A crawler's rear axle can be driven or released on the move. The gear wanted here spins freely on its shaft until a sliding collar couples it to the output.

Datum: the collar's face when engaged; distances along the shaft.

- Two 5 × 8 × 2.5 ball bearings, side by side from 0 to 5 mm, carry the gear.
- Collar: three dogs at 120°, each 36° wide, radii 5.8 to 7.4 mm, reaching 1.8 mm into the gear. They arrive at any angle and should often find their way in.
- Pinion: 21 teeth, module 0.794, 20°, unshifted, centre distance 26.39 mm, ratio 2.19.
- The gearbox wall stands at 5 mm.
- 1.6 N m at stall; up to about 1,600 rpm; greased.

We need 5,000 a year.

The ratio gives 46 teeth, and the centre distance asks for a profile shift of −0.25. The teeth run from 0 to 4.6 mm, which leaves 0.4 mm to the gearbox wall.

For the dogs I make three windows of 76° right through the web. Each leaves 40° of free angle in every 120, so a third of engagements at rest go straight in. The 44° bridges between them take the drive. At 1.6 N m and a 6.6 mm radius, each dog pushes with about 80 N on roughly 2 mm², or 40 MPa, which hardened steel carries.

The windows span radii of 5.5 to 8.1 mm. That clears the dogs' inner and outer faces and leaves a 1.5 mm ring round the bearings. Each window's two outer corners have a radius of 0.5 mm, but the two inner ones only 0.25 mm. There a 0.5 mm curve would reach out to 5.98 mm: a dog's inner edge would meet it 0.03 mm before its flank lies flat, and the 80 N would fall on that edge instead of the 2 mm². The 0.25 mm curve ends at 5.74 mm, short of the dogs.

Pressing and sintering gives teeth and windows together, since all of them run straight through. Hardening moves the bore, so it is ground afterwards to 7.99 mm, a light press on the 8 mm bearings, with a 0.3 mm lead-in.

The part in CadQuery (millimetres):

```python
"""Rear wheel."""

from math import acos, cos, degrees, hypot, pi, radians, sin, tan
import cadquery as cq

WHEEL_BEARING_D = 8
LEAD_IN = 0.3
MODULE = 25.4 / 32
REAR_WHEEL = 46
SHIFT = 0.25  # profile shift that the centre distance asks for; this wheel takes it as negative
GEAR_W = 6
LONG_HUB = 1.4
BACKLASH = 0.08
DOG_GAP = 76
WINDOW_IN = 5.5
WINDOW_OUT = 8.1
RECESS = 0.2


def polar(r, angle):
    return r * cos(radians(angle)), r * sin(radians(angle))


def turned(*profile):
    """Revolves corners (radius, height) about Z."""
    return cq.Workplane("XZ").polyline(profile).close().revolve(360, (0, 0), (0, 1))


def half_tooth(module, teeth, r, shift, pressure=20):
    """Half the angle that an involute tooth takes at radius r."""
    alpha, involute = radians(pressure), lambda a: tan(a) - a
    base = module * teeth / 2 * cos(alpha)
    return degrees((pi / 2 + 2 * shift * tan(alpha) - BACKLASH / module) / teeth + involute(alpha) - involute(acos(base / max(r, base))))


def gear_outline(module, teeth, shift=0):
    """Involute teeth, the first on +x."""
    pitch = module * teeth / 2
    root, tip = pitch + module * (shift - 1.25), pitch + module * (shift + 1)
    foot = max(root + 0.1, pitch * cos(radians(20)))
    flank = [(r, half_tooth(module, teeth, r, shift)) for r in (foot, (foot + tip) / 2, tip)]
    heel = flank[0][1] + degrees(0.04 / root)
    outline = cq.Workplane("XY").moveTo(*polar(root, heel - 360 / teeth))
    for k in range(teeth):
        a = 360 * k / teeth
        rise, fall = [polar(r, a - h) for r, h in flank], [polar(r, a + h) for r, h in flank[::-1]]
        outline = (
            outline.lineTo(*polar(root, a - heel))
            .lineTo(*rise[0])
            .threePointArc(rise[1], rise[2])
            .lineTo(*fall[0])
            .threePointArc(fall[1], fall[2])
            .lineTo(*polar(root, a + heel))
        )
    return outline.close()


DOG_ANGLES = (0, 120, 240)
LOOSE_BORE = WHEEL_BEARING_D - 0.01


def dog_window():
    half = DOG_GAP / 2
    return (
        cq.Workplane("XY")
        .moveTo(*polar(WINDOW_IN, -half))
        .lineTo(*polar(WINDOW_OUT, -half))
        .threePointArc((WINDOW_OUT, 0), polar(WINDOW_OUT, half))
        .lineTo(*polar(WINDOW_IN, half))
        .threePointArc((WINDOW_IN, 0), polar(WINDOW_IN, -half))
        .close()
        .extrude(GEAR_W)
        .edges("|Z")
        .filter(lambda e: hypot(e.Center().x, e.Center().y) > 7)
        .fillet(0.5)
        .edges("|Z")
        .filter(lambda e: hypot(e.Center().x, e.Center().y) < 6)
        .fillet(0.25)  # ends short of the dogs' inner edges
    )


def make_loose_wheel(teeth, shift, hub, recess):
    """It turns on two ball bearings on its shaft until a collar's dogs enter its windows."""
    top, rim, r = GEAR_W - hub, MODULE * teeth / 2 - 3.2, LOOSE_BORE / 2
    wheel = gear_outline(MODULE, teeth, shift).extrude(top)
    for face, floor in ((top, top - recess), (0, recess)):
        wheel = wheel.cut(turned((9.6, face), (10, floor), (rim - 0.4, floor), (rim, face)))
    wheel = wheel.cut(turned((0, top), (r + LEAD_IN, top), (r, top - LEAD_IN), (r, 0), (0, 0)))
    window = dog_window()
    for a in DOG_ANGLES:
        wheel = wheel.cut(window.rotate((0, 0, 0), (0, 0, 1), a))
    return wheel


result = make_loose_wheel(REAR_WHEEL, -SHIFT, LONG_HUB, RECESS)
```
